This spindle turns and lifts a globe valve's disc by 20 mm, with 32 N m at the wheel and 14 kN of thrust. Heights are from the pipe's axis, valve shut. The disc's pocket is 28.5 mm across with its floor at 8; a retaining nut, bore 22.4, closes it at 15.3. The bonnet's guide is 18.3 mm from 80 to 100, with a 45 degree mouth opening to 22.3 at 78, which must stop the lift. Packing of 18 mm bore lies from 100 to 120. A fixed Tr18 × 4 right-hand nut, 14 mm minor bore, spans 190 to 220, and the spindle is screwed up through it from below. A guide bush of 18.2 bore is at 284 to 290. The wheel's hub, 294 to 311, has a square hole narrowing from 13.4 to 11.7 and is held by an M12 nut. Fluids are water, steam and mild chemicals; 3,000 a year.

The upper end has to pass the nut's thread, so there can be no plain shoulder for the wheel. Instead the thread runs on to 308 mm, and four flats tapering 1 in 10 are milled across it. The wheel wedges on them without play.

The head is 27 mm across and 7 high, with a crown of 0.5 so that it pushes near the disc's centre. It has 0.3 mm of end play under the retaining nut. The 22 mm collar ends in a 45 degree cone that meets the guide's mouth after 20 mm.

A plain 18 mm shank stays in the packing over the whole stroke. The weakest section in the thrust is the 13.3 mm run-out: 101 MPa from 14 kN and 69 of shear if it took all the torque, 157 combined against 205 for 304.

It is turned from 304 bar. The shank is ground for the packing, and head to run-out is hard chromed against galling.

CAD program (FreeCAD, mm):

```python
"""Stem. At its height in the shut valve."""

import FreeCAD as App
import Part
from FreeCAD import Vector
from math import asin, atan, cos, degrees, radians, sin, tan

JOINT_Z = 84
RECESS_DEPTH = 4
GASKET_T = 2
LIP_H = 4
GASKET_Z = JOINT_Z - RECESS_DEPTH
SPIGOT_Z = GASKET_Z + GASKET_T
LIP_Z = SPIGOT_Z - LIP_H
GUIDE_D = 18.3
BACKSEAT = 2
BOSS_Z = 190
POCKET_Z = 8
RELIEF_W = 3
STEM_D, LEAD, ROOT_D, GROOVE_TIP, FLANK_ANGLE = 18, 4, 13.5, 1.4, 15
STROKE = 20
HEAD_D, HEAD_H, CROWN_H, COLLAR_D = 27, 7, 0.5, 22
CONE_TOP_Z = LIP_Z + BACKSEAT + (GUIDE_D - STEM_D) / 2 - STROKE
RUN_OUT, RUN_OUT_D, SHANK_LEAD_IN = 6, 13.3, 1.5
SQUARE, SQUARE_L, SQUARE_TOP_Z, TAPER, FLAT_RUN_OUT_R = 12, 16, 308, 0.1, 6
FLAT_ANGLE = degrees(atan(TAPER / 2))
THREAD_Z = BOSS_Z - 10 * LEAD
END_D = 12
END_RELIEF_D = 9.4
END_CHAMFER = 1.2
STEM_TOP_Z = 324
CENTRE_D = 4
CENTRE_Z = STEM_TOP_Z - CENTRE_D / 2 / tan(radians(30))


def thread_grooves(root_d, open_d, start, turns):
    """The turns of a trapezoidal groove, whose middle passes +X at the height start."""
    mouth = GROOVE_TIP / 2 + abs(open_d - root_d) / 2 * tan(radians(FLANK_ANGLE))
    profile = Part.makePolygon([
        Vector(root_d / 2, 0, -GROOVE_TIP / 2),
        Vector(open_d / 2, 0, -mouth),
        Vector(open_d / 2, 0, mouth),
        Vector(root_d / 2, 0, GROOVE_TIP / 2),
        Vector(root_d / 2, 0, -GROOVE_TIP / 2),
    ])
    helix = Part.Wire(Part.makeLongHelix(LEAD, turns * LEAD, root_d / 2, 0).Edges)
    return helix.makePipeShell([profile], True, True).translated(Vector(0, 0, start))


head_top, shank_top, end = POCKET_Z + HEAD_H, THREAD_Z - RUN_OUT, SQUARE_TOP_Z + RELIEF_W
crown_r = ((HEAD_D / 2) ** 2 + CROWN_H**2) / (2 * CROWN_H)
crown_mid = asin(HEAD_D / 2 / crown_r) / 2
crown = Part.Arc(
    Vector(0, 0, POCKET_Z),
    Vector(crown_r * sin(crown_mid), 0, POCKET_Z + crown_r * (1 - cos(crown_mid))),
    Vector(HEAD_D / 2, 0, POCKET_Z + CROWN_H),
).toShape()
outline = Part.makePolygon([Vector(d / 2, 0, z) for d, z in (
    (HEAD_D, POCKET_Z + CROWN_H),
    (HEAD_D, head_top), (COLLAR_D, head_top), (COLLAR_D, CONE_TOP_Z - (COLLAR_D - STEM_D) / 2), (STEM_D, CONE_TOP_Z),
    (STEM_D, shank_top - SHANK_LEAD_IN), (STEM_D - SHANK_LEAD_IN, shank_top), (RUN_OUT_D, shank_top), (RUN_OUT_D, THREAD_Z), (STEM_D, THREAD_Z),
    (STEM_D, SQUARE_TOP_Z), (END_RELIEF_D, SQUARE_TOP_Z), (END_RELIEF_D, end), (END_D, end), (END_D, STEM_TOP_Z - END_CHAMFER),
    (END_D - 2 * END_CHAMFER, STEM_TOP_Z), (CENTRE_D, STEM_TOP_Z), (0, CENTRE_Z), (0, POCKET_Z))])
stem = Part.Face(Part.Wire([crown] + outline.Edges)).revolve(Vector(0, 0, 0), Vector(0, 0, 1), 360)
# The seam lies at -X, clear of the joints between the turns of the groove
stem = stem.rotated(Vector(0, 0, 0), Vector(0, 0, 1), 180)
stem = stem.cut(thread_grooves(ROOT_D, STEM_D + 1, THREAD_Z - LEAD / 2, (SQUARE_TOP_Z - THREAD_Z) // LEAD + 2))

# The four flats of the taper square run out in an arc below the hub
inner_top = Vector(0, -STEM_D, 0)
inner_bottom = Vector(0, -STEM_D, -SQUARE_L)
outer_bottom = Vector(2 * FLAT_RUN_OUT_R, -STEM_D, -SQUARE_L)
outer_top = Vector(2 * FLAT_RUN_OUT_R, -STEM_D, 0)
slot = Part.Wire([
    Part.LineSegment(inner_top, inner_bottom).toShape(),
    Part.Arc(inner_bottom, Vector(FLAT_RUN_OUT_R, -STEM_D, -SQUARE_L - FLAT_RUN_OUT_R), outer_bottom).toShape(),
    Part.LineSegment(outer_bottom, outer_top).toShape(),
    Part.Arc(outer_top, Vector(FLAT_RUN_OUT_R, -STEM_D, FLAT_RUN_OUT_R), inner_top).toShape(),
])
flat = Part.Face(slot).extrude(Vector(0, 2 * STEM_D, 0))
flat = flat.rotated(Vector(0, 0, 0), Vector(0, -1, 0), FLAT_ANGLE)
flat = flat.translated(Vector(SQUARE / 2, 0, SQUARE_TOP_Z))
for turn in range(0, 360, 90):
    stem = stem.cut(flat.rotated(Vector(0, 0, 0), Vector(0, 0, 1), turn))

result = stem
Part.show(result)
```
